Pupils build circuits on this board on top of a toy rover, and should see the wheels through it. Origin: the rover's middle, x lengthwise, heights from the hull's flat roof, which supports the board from x -93 to 105 and y ±52. Side covers, up to 0.9 lower, reach y ±76. Four hexagonal posts, 19.6 across flats, corners along x, stand 1.3 high at (±84, ±14). On each, a lock of nearly the same hexagon turns 30 degrees to hold the board; the underside of its corners is at 2.9. A pad 5 across stands 1.3 high at (0, -14). Circuit parts have sockets on a 28 mm square grid, bore 4.1, headroom 3.7, with spring jaws made for pegs 3.9 across. We need 60 places or more within 300 x 220. A hand presses with up to 100 N. 50,000 a year.

Clear polycarbonate is tough enough for a board that is pressed and knocked. Moulding makes its 70 pegs in the same shot.

Ten by seven places give 279.4 × 195.6 mm. The plate is 2.8 mm thick, which leaves 0.1 mm under the locks' corners. Pegs are 3.9 mm across and 3.5 high, 0.2 short of the sockets' headroom, with a chamfered tip.

Hexagonal openings, 20 across flats, lie between the pegs. Four fit the posts and let the locks through when they are aligned, and one clears the pad. All 54 together save about 63 g.

They cost strength where the ends overhang the roof. There, 100 N on one end peg bends an 8 mm wide ligament at a lever of 19.8 mm. If three share it, each sees 63 MPa, about the yield strength. Fill those columns on a table. The sides come to rest on the covers.

CAD program (build123d, mm):

```python
"""Deck. z is 0 at the plate's top, 2.8 above the hull's roof; x and y are the rover's."""

from build123d import *

GRID, COLUMNS, ROWS = 28, 10, "ABCDEFG"
DECK_L = 279.4
DECK_W = 195.6
DECK_T = 2.8
DECK_R = 7
OPENING_AF, PEG_H = 20, 3.5
BALL_D = 3.9
SUB = Mode.SUBTRACT


def polygon(points):
    """A face through (u, v) corners; a third number rounds that corner."""
    with BuildSketch() as sketch:
        area = sum(a[0] * b[1] - a[1] * b[0] for a, b in zip(points, points[1:] + points[:1]))
        Polygon(*[p[:2] for p in (points if area > 0 else points[::-1])], align=None)
        for p in points:
            if len(p) > 2:
                fillet(sketch.vertices().sort_by_distance((p[0], p[1], 0))[0], p[2])
    return sketch.sketch


def rectangle(x, y, length, width, radius=0, turn=0):
    with BuildSketch() as sketch:
        with Locations((x, y)):
            RectangleRounded(length, width, radius, turn) if radius else Rectangle(length, width, turn)
    return sketch.sketch


def pad(sketch, start, end, draft=0, mode=Mode.ADD):
    """Extrudes a sketch from height start to end, narrowing by the draft."""
    solids = [Solid.extrude_taper(face, (0, 0, abs(end - start)), draft) if draft else Solid.extrude(face, (0, 0, abs(end - start))) for face in sketch.faces()]
    add([(s if end > start else s.mirror(Plane.XY)).moved(Pos(0, 0, start)) for s in solids], mode=mode)


def turn(points, mode=Mode.ADD):
    """Revolves (radius, z) corners about z."""
    revolve(Plane.XZ * polygon(points), Axis.Z, mode=mode)


with BuildPart() as one_peg:
    turn([(0, 0), (BALL_D / 2, 0), (BALL_D / 2, PEG_H - 1), (BALL_D / 2 - 0.4, PEG_H), (0, PEG_H)])
with BuildPart() as part:
    pad(rectangle(0, 0, DECK_L, DECK_W, DECK_R), -DECK_T, 0)
    fillet(part.edges().filter_by(Plane.XY), 0.6)
    with BuildSketch():
        with GridLocations(GRID, GRID, COLUMNS - 1, len(ROWS) - 1):
            RegularPolygon(OPENING_AF / 2, 6, major_radius=False)
    extrude(amount=-DECK_T, mode=SUB)
    with GridLocations(GRID, GRID, COLUMNS, len(ROWS)):
        add(one_peg.part)

result = part.part
```
